Two wheels carry the head of a pet hair roller over sofas and bedding, one at each end.

Measured from the outer face of the head's cheek, and from the wheel's axis:
- The wheel turns on a fixed ring of 13 mm diameter, which flares slightly within 0.3 mm of the cheek.
- Two sprung fingers in the ring end in barbs, 14 mm across, whose catching faces are 5.5 mm out. The wheel is pushed on over them and must stay on.
- The pile that picks up hair reaches 21.9 mm below the axis. The tread must stop 0.2 to 0.8 mm short of that.
- A cover with a bevelled end leaves 24 mm of radius as far as 5 mm out, and 7 mm of width at the axis.
- Load: 25 N. The rim must not rub on the cheek.
- Used among hair and rinsed with water. 600,000 a year.

The wheel runs dry on a plastic ring, so it is moulded in acetal, which slides well without grease and doesn't mind water.

A radius of 21.5 mm leaves the pile 0.4 mm proud. The tread is 3 mm wide. Rim, hub and web are each about 1.5 mm thick, with the web at the outer face; the even section cools evenly, and the mould opens straight toward the hollow side.

The bore is 13.3 mm, 0.3 over the ring, so the 14 mm barbs catch 0.35 mm a side. A cone at its inner end leads it over them. The hub stands out 1.5 mm on the tread's inner side and 0.5 mm on its outer side, 5 mm long in all, and has 0.5 mm of end play before the barbs. When the wheel slides square inward, the hub meets the cheek 1.5 mm before the rim.

The rim needs that room when the wheel leans. With one edge of the hub on the cheek, the end play lets the wheel lean by 0.5 / 8.15 = 0.061, or 3.5°, and the bore, 0.3 mm loose over 4 mm, doesn't stop it sooner. The rim, 13.35 mm further out than the hub's edge, then needs 13.35 × 0.061 = 0.8 mm, and 0.7 mm stays free. A 4 mm tread, 1 mm nearer to the cheek, would have only 0.5 mm of room and would rub.

Bearing pressure is low: 25 / (13 × 4) = 0.5 MPa, leaving out the cone.

The part in CadQuery (millimetres):

```python
"""Wheel. x runs outward along its axis from a plane 0.8 mm off the cheek."""

from math import radians, tan
import cadquery as cq

FIT = 0.15
DRAFT = 1
EDGE_R = 1
RING_R = 6.5
WHEEL_R = 21.5
WHEEL_W = 4  # x of the tread's outer face
TREAD_X = 1  # x of its inner face, set back so that the rim clears the cheek when the wheel leans
WHEEL_WALL = 1.5
HUB_BOSS = 0.5


def lean(height, angle=DRAFT):
    return height * tan(radians(angle))


def turned(*points):
    """A half section in the XZ plane, revolved."""
    return cq.Workplane("XZ").polyline(points).close().revolve(360, (0, 0, 0), (1, 0, 0))


bore, hub, rim = RING_R + FIT, RING_R + FIT + WHEEL_WALL, WHEEL_R - WHEEL_WALL
floor, slope = WHEEL_W - WHEEL_WALL, lean(WHEEL_W)


def is_rounded(edge):
    """The two roots of the web and the outer edge of the tread."""
    if edge.geomType() != "CIRCLE":
        return False
    x = edge.Center().x
    return abs(x - floor) < 0.01 or (abs(x - WHEEL_W) < 0.01 and edge.radius() > rim)


# the hub stands out on both sides, and its bore has a lead-in
wheel = turned(
    (0.5, bore + slope), (-HUB_BOSS, bore + 0.6), (-HUB_BOSS, hub), (floor, hub + slope),
    (floor, rim - slope), (TREAD_X, rim), (TREAD_X, WHEEL_R), (WHEEL_W, WHEEL_R - slope),
    (WHEEL_W, hub), (WHEEL_W + HUB_BOSS, hub - HUB_BOSS), (WHEEL_W + HUB_BOSS, bore),
)
wheel = wheel.edges().filter(is_rounded).fillet(EDGE_R / 2)

result = wheel
```
